An operator's console of about 30 kg hangs on an arm that swings by hand about a vertical shoulder screw of 24 mm, and this piece lies between the fixed steel boss below and the swinging steel knuckle above, both 70 mm across and 3 mm apart. Around the same axis, an upright stop pin of 8 mm crosses the gap at a radius of 27 mm. It carries the weight of about 300 N while the screw takes the tilting, should let the arm move smoothly without grease yet not drift on a level floor, and must not mark the painted faces; 200 a year.

Steel on painted steel would scrape and seize, and grease would collect metal dust. Acetal slides dry on both faces, without sticking at the start of a move, and is gentler on the paint than steel. It is laser cut from 3 mm sheet, which fills the gap as delivered.

The bore is 24.5 mm, an easy fit on the shoulder. The outside is 45 mm, as large as the stop pin allows: the pin's inner side lies at a radius of 23 mm and the washer ends at 22.5 mm.

That leaves 1120 mm² under 300 N, or 0.27 MPa, which is light for acetal. With a friction of about 0.2, the washer itself holds with roughly 1 N m. This is enough on a level floor; the screw's side load adds to it.

The part in build123d (millimetres):

```python
"""Friction washer."""

from build123d import *

KNUCKLE_Z = (231, 311)
BRACKET_Z = (115, 228)
X, Y, Z = Vector(1, 0, 0), Vector(0, 1, 0), Vector(0, 0, 1)


def disc(d, u=0, v=0):
    return Face(Wire.make_circle(d / 2, Plane((u, v, 0))))


def sketch(axis, at, *faces):
    """Faces laid across an axis and facing along it. Across x, u and v are y and z; across y, x and z; across z, x and y."""
    plane = Plane.YZ.offset(at) if axis == X else Plane.XZ.offset(-at) if axis == Y else Plane.XY.offset(at)
    laid = [plane.location * f for face in faces for f in face.faces()]
    return [f if f.normal_at().dot(axis) > 0 else -f for f in laid]


with BuildPart() as part:
    extrude(sketch(Z, 0, disc(45) - disc(24.5)), KNUCKLE_Z[0] - BRACKET_Z[1])

result = part.part
```
